Two upright walls, one each side of a forklift's steered drive wheel, hold the plate that the drive hangs from. Positions are (x forward of the front axle, z above ground), in mm.

- The wall stands on a floor plate at z 65 and meets a bulkhead at x −865.
- The motor plate is 30 mm thick with its underside at z 367. It is held by M10 x 50 screws at x −1175, −1120, −970 and −915, and must come off for service.
- The wheel pushes the motor plate upward with 15 kN, shared by both walls.
- An M12 proximity switch points at the steering axis at (−1045, 285).
- From one side, a 34 mm wide path is needed for a socket to reach a wheel bolt at (−1077, 93).
- 300 a year; one part for both sides is preferred.

The floor pushes the wheel up, so the motor plate tries to lift off these walls and its screws work in tension. Eight screws share 15 kN, about 1.9 kN each. Each finds 20 mm of thread, twice its diameter, in holes drilled 25 mm deep into the top edge.

Those edge threads settle the thickness: 20 mm S355 leaves 5 mm of steel either side of an M10 hole. The plate is a rectangle of 335 x 302 mm, laser cut. It runs from the bulkhead to x −1200, 25 mm past the last screw.

The socket's path is a notch open to the floor, 34 mm wide and up to z 110, so it is cut with the outline. Only one side needs it, and likewise the switch hole, but cutting both in every plate gives a single part for left and right.

CAD program (build123d, mm):

```python
"""Drive web, drawn lying flat: X is forward of the front axle, Y is the height above ground (the brief's z), Z is the thickness."""

import math
from build123d import *

LEFT = (0, 1, 0)


def sin(degrees):
    return math.sin(math.radians(degrees))


def cos(degrees):
    return math.cos(math.radians(degrees))


def tan(degrees):
    return math.tan(math.radians(degrees))


def ring(d, count, start=0, at=(0, 0)):
    return [(at[0] + d / 2 * cos(start + 360 * k / count), at[1] + d / 2 * sin(start + 360 * k / count)) for k in range(count)]


FLOOR_Z = 45
FLOOR_T = 20
FLOOR_TOP = FLOOR_Z + FLOOR_T
BULKHEAD_X = -865
WEB_T = 20
WEB_REAR_X = -1200
STEER_X = -1045
DRIVE_D = 250
DRIVE_Z = DRIVE_D / 2
WHEEL_BOLTS = ring(90, 5, 135)
SOCKET_WAY_X, SOCKET_WAY_Z, SOCKET_WAY_D = STEER_X + WHEEL_BOLTS[0][0], DRIVE_Z - WHEEL_BOLTS[0][1], 34  # with the rear on a toe jack, a socket reaches each wheel bolt in turn through the right wall's notch
BELL_TOP = 310
RING_T = 20
SLEW_Z = BELL_TOP + RING_T
SLEW_H = 35
SLEW_STEP = 5
SLEW_SEAT = 3
MOTOR_PLATE_Z = SLEW_Z + SLEW_STEP + SLEW_H - SLEW_SEAT
PLATE_BOLT_XS = [STEER_X + x for x in (-130, -75, 75, 130)]
CENTRE_SWITCH_Z = 285


def path(corners, close=False):
    """Lines and tangent arcs through corners (x, y) or (x, y, radius)."""
    spots, count, stops, edges = [Vector(c[0], c[1]) for c in corners], len(corners), [], []
    for k, corner in enumerate(corners):
        here, radius = spots[k], corner[2] if len(corner) > 2 else 0
        if not radius:
            stops.append((here, None, here))
            continue
        back, ahead = (spots[k - 1] - here).normalized(), (spots[(k + 1) % count] - here).normalized()
        half = back.get_angle(ahead) / 2
        stops.append((here + back * (radius / tan(half)), here + (back + ahead).normalized() * (radius / sin(half) - radius), here + ahead * (radius / tan(half))))
    for k, (start, middle, end) in enumerate(stops):
        if middle is not None:
            edges.append(Edge.make_three_point_arc(start, middle, end))
        if (close or k < count - 1) and (stops[(k + 1) % count][0] - end).length > 1e-4:
            edges.append(Edge.make_line(end, stops[(k + 1) % count][0]))
    return Wire(edges)


def outline(corners, on=Plane.XY):
    """A sketch through the corners, facing along its plane's normal."""
    turning = sum(a[0] * b[1] - a[1] * b[0] for a, b in zip(corners, corners[1:] + corners[:1]))
    return Face(path(corners if turning > 0 else corners[::-1], True)).moved(Location(on))


def oblong(length, width, radius=0, at=(0, 0), on=Plane.XY):
    return outline([(at[0] + i * length / 2, at[1] + j * width / 2, radius) for i, j in ((-1, -1), (1, -1), (1, 1), (-1, 1))], on)


def aim(at, out, x=None):
    return Location(Plane(origin=at, z_dir=out, x_dir=x))


def drill(d, spots, depth=None):
    """Holes at the spots: through, or blind against the spot's z axis."""
    with Locations(*spots):
        if depth:
            Cylinder(d / 2, depth, align=(Align.CENTER, Align.CENTER, Align.MAX), mode=Mode.SUBTRACT)
        else:
            Hole(d / 2)


def block(length, width, height, at=(0, 0, 0), radius=0, mode=Mode.ADD):
    extrude(oblong(length, width, radius, at[:2], Plane.XY.offset(at[2])), amount=height, mode=mode)


with BuildPart() as web:
    extrude(outline([(BULKHEAD_X, FLOOR_TOP), (BULKHEAD_X, MOTOR_PLATE_Z), (WEB_REAR_X, MOTOR_PLATE_Z), (WEB_REAR_X, FLOOR_TOP)]), amount=WEB_T)
    drill(12, [(STEER_X, CENTRE_SWITCH_Z)])
    block(SOCKET_WAY_D, 2 * (SOCKET_WAY_Z - FLOOR_TOP) + SOCKET_WAY_D, WEB_T, (SOCKET_WAY_X, FLOOR_TOP, 0), 12, Mode.SUBTRACT)
    drill(10, [aim((x, MOTOR_PLATE_Z, WEB_T / 2), LEFT) for x in PLATE_BOLT_XS], 25)

result = web.part
```
